The fingers of a toy robot gripper are hard, smooth plastic, and something on them has to keep objects of up to 100 g, of any shape, from sliding out at a grip of only 3 N. Each finger offers a flat face of 26 x 10 mm, the two faces stay parallel and stand 4 mm apart when the gripper is shut, and pupils fit the part by hand without tools or loose glue. The room is dry, and 120,000 are needed a year.

With 3 N on each side, two pads hold 100 g once their friction is above 0.98 / (2 x 3) = 0.16. Hard plastic may manage that on a flat block, but it touches a round or uneven object only at a point. Foam gives way and spreads the contact, so I use foam.

Each pad is 2 mm thick, so the two just meet when the gripper shuts and thin things can be held as well. It covers the whole face, 26 x 10 mm, to grip near the tip and also near the root. The corners are rounded to 0.5 mm.

The foam comes as a self-adhesive strip and is cut with a steel-rule die. That needs no mould, and the pupil only peels off the backing and presses the pad on. Both sides of the pad are alike in outline, so one shape serves both fingers.

The model, in CadQuery:

```python
"""Finger pad."""

import cadquery as cq

JAW_START = 5
JAW_END = 31
JAW_H = 10
PAD_T = 2
PAD_CORNER = 0.5


def make_finger_pad():
    return (
        cq.Workplane("XY")
        .center((JAW_START + JAW_END) / 2, 0)
        .rect(JAW_END - JAW_START, JAW_H)
        .extrude(PAD_T)
        .edges("|Z")
        .fillet(PAD_CORNER)
    )


result = make_finger_pad()
```
